This is the fixed core of a geared robot joint: it holds stator, ring gear and bearings, and bolts to the machine. Peak torque 17 N m, tilting moment 51 N m. 80 a year.

Datum: the mounting face; plus is toward the output.
- Machine: 73 mm pilot hole in a 5 mm plate, six M3 on an 85 mm circle.
- Two M6 flat-point set screws, the joint's end stops, pass through that plate on the same circle and are driven against the mounting face.
- Output bearing 50 × 61 × 5, from −1 to +4, held by a ring with six M2.5 on a 67 mm circle.
- Ring gear: 53.9 mm body from −9.5, 60.8 mm flange from −4.5 to −1, three 2 mm pins at 29 mm radius.
- Stator: 58 mm bore, −18 to −10, bonded; windings 66 to 76.5 mm across, ending at −7.5.
- Shaft bearing 6 × 15 × 5, sealed, from −17.7 to −12.7, with a spring washer behind it.
- Rear shell: 93 mm bore, ends at −1, twelve radial M2.5 at −3.5.
- A wire duct stands on two 2 mm pegs on the 85 mm circle.
- Grease must stay in the gear room.

Every rotating part takes its alignment from this piece, so all seats lie on one axis and are turned. The material is 7075, because short M2.5 and M3 threads and thin walls carry the joint's full moment.

The gear room reaches back into the stator. Between the 54 mm gear bore and the 57.95 mm stator seat a wall of about 2 mm remains. A 1.5 mm end wall closes the gear room, and a 19 mm boss in its middle holds the shaft bearing.

At the front, the 61 mm bearing seat ends at +3.8 mm. The bearing stands 0.2 mm proud, so its clamp ring presses on the bearing and not on the case.

The rim is 6 mm thick, which gives the six M3 screws full-depth threads. Elsewhere it is heavier than it need be. A 3 mm groove on its rear and five 4 mm pockets between the threads take metal out, and the sixth space is kept for the wire duct's pegs.

The pockets leave a 2 mm floor under the mounting face, and some of the end stops stand on it. At 1 N m an M6 set screw presses with about 1 / (0.2 × 0.006) = 830 N. The floor bends most at its edges, at roughly 830 / 2² = 210 MPa, and somewhat more because the screws stand off its middle. 7075-T6 yields near 500 MPa, and 2 N m would come close to that. So the stops are held by thread lock and tightened to 1 N m at most.

CAD program (CadQuery, mm):

```python
"""Motor case. With its rear shell and lid it forms a drum.

z runs toward the output from the drum's rear end; the brief's datum, the mounting face, is at z = DRUM_L = 48.
"""

import math
import cadquery as cq

EDGE = 0.3
SLIP = 0.04
GLUE = 0.05
REGISTER = 0.12
DRUM_D = 96
DRUM_L = 48
SHELL_SCREW_Z, SHELL_ANGLES = 44.5, range(15, 360, 30)
SHELL_BORE = 93
SHELL_END_Z = 47
END_WALL_Z, BOSS_D, BOSS_Z, BOSS_LIP_Z, BOSS_LIP_BORE = (33.8, 35.3), 19, 28.5, 29.5, 12.5  # the wall that shuts the gear room, and its bearing boss
DUCT_ANGLE = 255
DUCT_PEG = (2, 2)
DUCT_PEG_ANGLE = 7.5
REAR_BEARING = (6, 8.9, 15, 5)
OUTPUT_BEARING = (50, 55, 61, 5)
STATOR_BORE = 58
STATOR_Z = (30, 38)
RING_D = 54
RING_FLANGE_Z = 43.5
RING_PIN, RING_PIN_R, RING_PIN_Z, RING_PIN_ANGLES = (2, 6), 29, 40, (90, 210, 330)
CASE_STEP, CASE_RIM_Z, CASE_PILOT, CASE_END_Z = 65, 42, 73, 51.8
CASE_GROOVE, CASE_GROOVE_Z = (65.4, 78), 45
RIM_POCKET, RIM_POCKET_R, RIM_POCKET_ANGLES = (7.5, 15, 4), 41, (30, 90, 150, 210, 330)  # between the threads of the case's rim
MOUNT_PCD = 85
MOUNT_ANGLES = range(0, 360, 60)
CLAMP_PCD = 67


def sin(degrees):
    return math.sin(math.radians(degrees))


def cos(degrees):
    return math.cos(math.radians(degrees))


def polar(r, degrees):
    return r * cos(degrees), r * sin(degrees)


def circle_of(pcd, angles):
    return [polar(pcd / 2, a) for a in angles]


def shoulders(start, steps, inside=False, edge=EDGE):
    """The (radius, z) outline of turned steps (diameter, to z), its standing edges chamfered."""
    points, sense = [], -1 if inside else 1
    for k, (d, end) in enumerate(steps):
        r, begin = d / 2, steps[k - 1][1] if k else start
        for z, into, j in ((begin, 1, k - 1), (end, -1, k + 1)):
            proud = sense * (r - steps[j][0] / 2) if 0 <= j < len(steps) else math.inf
            c = min(edge, proud / 2, (end - begin) / 3) if proud > 0 else 0
            points += [(r - sense * c, z), (r, z + into * c)][::into] if c else [(r, z)]
    return points


def tube(bore, d, start, end):
    return cq.Workplane("XY", origin=(0, 0, start)).circle(d / 2).circle(bore / 2).extrude(end - start)


def holes(points, d, start, end):
    """Plain holes along z; threads are drawn at their major diameter."""
    return cq.Workplane("XY", origin=(0, 0, start)).pushPoints(points).circle(d / 2).extrude(end - start)


CASE_TURNING = (shoulders(BOSS_Z, [(BOSS_D, STATOR_Z[0]), (STATOR_BORE - GLUE, STATOR_Z[1]), (CASE_STEP, CASE_RIM_Z), (SHELL_BORE - REGISTER, SHELL_END_Z), (DRUM_D, DRUM_L), (CASE_PILOT - SLIP, CASE_END_Z)]),
                shoulders(BOSS_Z, [(BOSS_LIP_BORE, BOSS_LIP_Z), (REAR_BEARING[2], END_WALL_Z[1]), (RING_D, RING_FLANGE_Z), (OUTPUT_BEARING[2], CASE_END_Z)], True))
SHELL_HOLE_DEPTH = 6
CLAMP_HOLE_DEPTH = 5.5
CLAMP_SCREWS = circle_of(CLAMP_PCD, range(0, 360, 60))
DUCT_PEGS = circle_of(MOUNT_PCD, (DUCT_ANGLE - DUCT_PEG_ANGLE, DUCT_ANGLE + DUCT_PEG_ANGLE))

outside, inside = CASE_TURNING
part = (
    cq.Workplane("XZ")
    .polyline(outside + inside[::-1])
    .close()
    .revolve(360, (0, 0), (0, 1))
    .cut(tube(BOSS_D, RING_D, STATOR_Z[0], END_WALL_Z[0]))
    .cut(tube(*CASE_GROOVE, CASE_RIM_Z, CASE_GROOVE_Z))
)

rim_pocket = (
    cq.Workplane("XY", origin=(RIM_POCKET_R, 0, CASE_RIM_Z))
    .rect(*RIM_POCKET[:2])
    .extrude(RIM_POCKET[2])
    .edges("|Z")
    .fillet(3)
)
for a in RIM_POCKET_ANGLES:
    part = part.cut(rim_pocket.rotate((0, 0, 0), (0, 0, 1), a))

part = (
    part
    .cut(holes(circle_of(MOUNT_PCD, MOUNT_ANGLES), 3, CASE_RIM_Z, DRUM_L))
    .cut(holes(CLAMP_SCREWS, 2.5, CASE_END_Z - CLAMP_HOLE_DEPTH, CASE_END_Z))
    .cut(holes(circle_of(2 * RING_PIN_R, RING_PIN_ANGLES), RING_PIN[0], RING_PIN_Z - 0.5, RING_FLANGE_Z))
    .cut(holes(DUCT_PEGS, DUCT_PEG[0] + 0.2, CASE_RIM_Z, CASE_RIM_Z + DUCT_PEG[1] + 0.5))
)

# On the drum's side at the height of the shell screws
shell_hole = (
    cq.Workplane("YZ", origin=(SHELL_BORE / 2, 0, SHELL_SCREW_Z))
    .circle(2.5 / 2)
    .extrude(-SHELL_HOLE_DEPTH)
)
for a in SHELL_ANGLES:
    part = part.cut(shell_hole.rotate((0, 0, 0), (0, 0, 1), a))

result = part
```
